Carries the left wheel's gearmotor in the open end of a welded sheet box. Datum: x rearward from the axle, y negative to the left, z above ground, mm.

- Box inside: x -61 to 65, z 138 to 218, open at y -312. Welding may move these faces by a millimetre.
- M6 bolts from outside, through 6.6 mm holes in the box: front and rear walls at y -293, z 161 and 195; floor at (-44, -257), (-44, -294), (-25, -294), (40, -294). No access for loose nuts.
- Gearmotor from inside: axis x 0, z 178; pilot 40; four M5 screws on radius 26, at 45°. Its face seats at y -309.
- An outer seal plate needs four M4 threads, at x -40 and 44, z 160 and 206, flush with the box's end.
- Wheel load 240 N at y -358; torque 32 N m.
- 800 a year.

The support has to slide into a box that may be a millimetre out, yet hold the axle firmly. I make it an open tray of 3 mm 5052-H32, laser-cut and folded: one face for the motor, and three flanges for floor, front wall and rear wall.

It seats on the floor and the front wall. It stays 1 mm under the roof and 1.5 mm off the rear wall, so welding errors can't jam it; shims close the rear gap. The bolts lack that freedom: in the box's 6.6 mm holes an M6 bolt can shift by only (6.6 - 6) / 2 = 0.3 mm, so if the floor or the front wall is a millimetre out, some bolts miss their nuts. So I ask the box's designer to make all eight holes at this end 8 mm: (8 - 6) / 2 = 1 mm, the full millimetre. Flange bolts, with heads 14 mm across, still cover them when they sit 1 mm off centre, and the nuts in the support stay at the brief's positions.

The flanges are 33 mm deep, with 8.75 mm holes for pressed-in nuts, since nobody can reach behind them. A tongue on the floor flange runs 66 mm inward to take the bolt at y -257. That gives a longer foot against the wheel's tipping load.

The face has a 40.2 mm pilot hole and four 5.5 mm holes. At 32 N m each motor screw takes 32 / (4 × 0.026) = 308 N. Four M4 threads for the seal plate are tapped straight in the sheet.

The model, in CadQuery:

```python
"""Motor support left. Slides into an end of the box"""

from math import sqrt
import cadquery as cq

PLATE = 3.04  # stock thickness
BEND_R = 4
BEND = PLATE + BEND_R
CLEAR = {3: 3.4, 4: 4.5, 5: 5.5, 6: 6.6, 8: 9}
CLINCH_HOLE = {4: 5.41, 5: 6.35, 6: 8.75}  # self-clinching nuts


def flange(corner, across, run, length, height):
    """A wall bent square along the outside corner line; the sheet runs out to it and turns up."""
    outer, inner = BEND - BEND / sqrt(2), BEND - BEND_R / sqrt(2)
    return (
        cq.Workplane(cq.Plane(corner, across, run))
        .moveTo(BEND, 0)
        .threePointArc((outer, outer), (0, BEND))
        .lineTo(0, height)
        .lineTo(PLATE, height)
        .lineTo(PLATE, BEND)
        .threePointArc((inner, inner), (BEND, PLATE))
        .close()
        .extrude(length)
    )


AXLE_Z = 178
BOX_X = (-64, 148)
BOX_Z = (135, 221)
BOX_END_X = 68
BOX_END_Y = 312
FLOOR_TOP, ROOF = BOX_Z[0] + PLATE, BOX_Z[1] - PLATE
END_BOLTS, END_WALL_Y, END_WALL_Z = [(-44, 257), (-44, 294), (-25, 294), (40, 294)], 293, (161, 195)
DRIVE_SCREW_R, DRIVE_PILOT = 26, 40
SEAL_SCREWS = [(x, z) for x in (-40, 44) for z in (-18, 28)]
SUPPORT_HEADROOM = 1
SUPPORT_GAP = 1.5
SUPPORT_REAR = BOX_END_X - PLATE - SUPPORT_GAP

x0, x1, y, z = BOX_X[0] + PLATE, SUPPORT_REAR, -BOX_END_Y, FLOOR_TOP
low, high, top = z + BEND + 4, ROOF - 6, ROOF - SUPPORT_HEADROOM

support = (
    cq.Workplane("XZ", origin=(0, y + PLATE, 0))
    .polyline([
        (x0 + BEND, low),
        (x0 + BEND + 1, low),
        (x0 + BEND + 1, z + BEND),
        (x1 - BEND - 1, z + BEND),
        (x1 - BEND - 1, low),
        (x1 - BEND, low),
        (x1 - BEND, top),
        (x0 + BEND, top),
    ])
    .close()
    .extrude(PLATE)
)

fore = flange((x0, y, low), (1, 0, 0), (0, 0, 1), high - low, 33).edges("|X and >Y").fillet(3)
aft = flange((x1, y, high), (-1, 0, 0), (0, 0, -1), high - low, 33).edges("|X and >Y").fillet(3)

run = x1 - x0 - 2 * BEND - 2
step = (x0 + BEND + 1 + 24, y + 33, z)
foot = (
    flange((x1 - BEND - 1, y, z), (0, 0, 1), (-1, 0, 0), run, 66)
    .cut(cq.Workplane("XY", origin=step).box(run, 40, PLATE, centered=False))
    .edges("|Z and (>Y or >X)")
    .fillet(3)
    .edges("|Z")
    .edges(cq.selectors.NearestToPointSelector((step[0], step[1], z + PLATE / 2)))
    .fillet(4)
)
support = support.union(fore).union(aft).union(foot)

wall_holes = (
    cq.Workplane("YZ", origin=(x0 - 1, 0, 0))
    .pushPoints([(-END_WALL_Y, v) for v in END_WALL_Z])
    .circle(CLINCH_HOLE[6] / 2)
    .extrude(x1 - x0 + 2)
)
foot_holes = (
    cq.Workplane("XY", origin=(0, 0, z - 1))
    .pushPoints([(u, -v) for u, v in END_BOLTS])
    .circle(CLINCH_HOLE[6] / 2)
    .extrude(PLATE + 2)
)
face = cq.Workplane("XZ", origin=(0, y + PLATE + 1, AXLE_Z))
pilot = face.circle((DRIVE_PILOT + 0.2) / 2).extrude(PLATE + 2)
drive_screws = face.polarArray(DRIVE_SCREW_R, 45, 360, 4).circle(CLEAR[5] / 2).extrude(PLATE + 2)
seal_screws = face.pushPoints(SEAL_SCREWS).circle(4 / 2).extrude(PLATE + 2)

result = support.cut(wall_holes).cut(foot_holes).cut(pilot).cut(drive_screws).cut(seal_screws)
```
